A service engineer sets the speed of a ceiling fan unit by hand with this part. Heights in mm above the flat face plate.

- Turn a switch shaft through 270 degrees, in clicks of 90. The shaft is 6 across and ends at 14.5. From 4.5 up it has a flat, 1.5 from the axis.
- Clear the switch's nut, 10 across flats and 2 high, and its M7 bush, which ends at 3.5.
- Point to marks on the plate that start 13.5 from the axis. The pointer stands opposite the shaft's flat.
- Leave room for a mains inlet whose flange begins 27.5 from the axis.
- Come off again, so that the switch can be changed.
- Give a firm grip, also in gloves.
- Room air, 5 to 40 °C. 3,000 a year.

Grip, pointer and hollow underside come out of one mould, in ABS. The knob is 23 mm across and 17 mm high, with six flutes for the fingers. Its skirt is 25 mm, so the plate's marks start 1 mm outside it.

Underneath it is hollow, 16.6 mm across at the mouth, which clears the nut and keeps the walls thin. A 9 mm boss hangs from the roof to take the shaft. With the knob 1 mm off the plate, the boss stops 3 mm above the bush and grips 8 mm of shaft.

The bore is round and tapers from 6.2 to 6 mm for draft. An M3 set screw bears on the shaft's flat, carries the torque and lets the knob come off. Its thread is tapped after moulding, through a 5 mm wide rib that joins boss and wall, as the wall alone would give little thread.

The pointer, a groove 0.4 mm deep, lies opposite the screw.

The model, in CadQuery:

```python
"""Knob. Z = 0 is its lower rim, 1 mm above the face plate."""

import cadquery as cq

KNOB_D = 23
KNOB_SKIRT = 25
KNOB_H = 17
KNOB_FLUTES = 6
KNOB_WALL = 2.5
KNOB_SOCKET = 9
KNOB_SCREW = 3
KNOB_SCREW_Z = 10
SWITCH_SHAFT = 6


def knob_moulding():
    knob = cq.Workplane(obj=cq.Solid.makeCone(KNOB_D / 2, KNOB_D / 2 - 0.5, KNOB_H))
    knob = knob.edges(">Z").fillet(1)

    flute = cq.Solid.makeCone(4.2, 5, KNOB_H)
    flutes = (
        cq.Workplane("XY")
        .polarArray(KNOB_D / 2 + 3, 0, 360, KNOB_FLUTES)
        .eachpoint(lambda loc: flute.moved(loc), useLocalCoordinates=True)
    )
    knob = knob.cut(flutes)

    knob = knob.union(
        cq.Workplane(obj=cq.Solid.makeCone(KNOB_SKIRT / 2, KNOB_SKIRT / 2 - 0.1, KNOB_WALL))
    )
    knob = knob.cut(
        cq.Workplane(obj=cq.Solid.makeCone(8.3, 7.8, KNOB_H - KNOB_WALL))
    )  # hollow over the bush nut

    # a boss for a 6 mm D shaft, and a rib for the set screw
    socket_top = cq.Workplane("XY", origin=(0, 0, KNOB_H - KNOB_WALL))
    boss = socket_top.circle(4.5).extrude(-KNOB_SOCKET, taper=1)
    rib = socket_top.center(0, -4.5).rect(5, 9).extrude(-KNOB_SOCKET, taper=1)
    knob = knob.union(boss.union(rib))
    knob = knob.cut(
        cq.Workplane(
            obj=cq.Solid.makeCone(SWITCH_SHAFT / 2 + 0.14, SWITCH_SHAFT / 2, KNOB_H - KNOB_WALL)
        )
    )

    pointer = cq.Workplane("XY", origin=(0, KNOB_D / 4, KNOB_H)).box(1.2, 7, 0.8)
    return knob.cut(pointer)


screw_hole = (
    cq.Workplane("XZ")
    .center(0, KNOB_SCREW_Z)
    .circle(KNOB_SCREW / 2)
    .extrude(KNOB_D)
)

result = knob_moulding().cut(screw_hole)
```
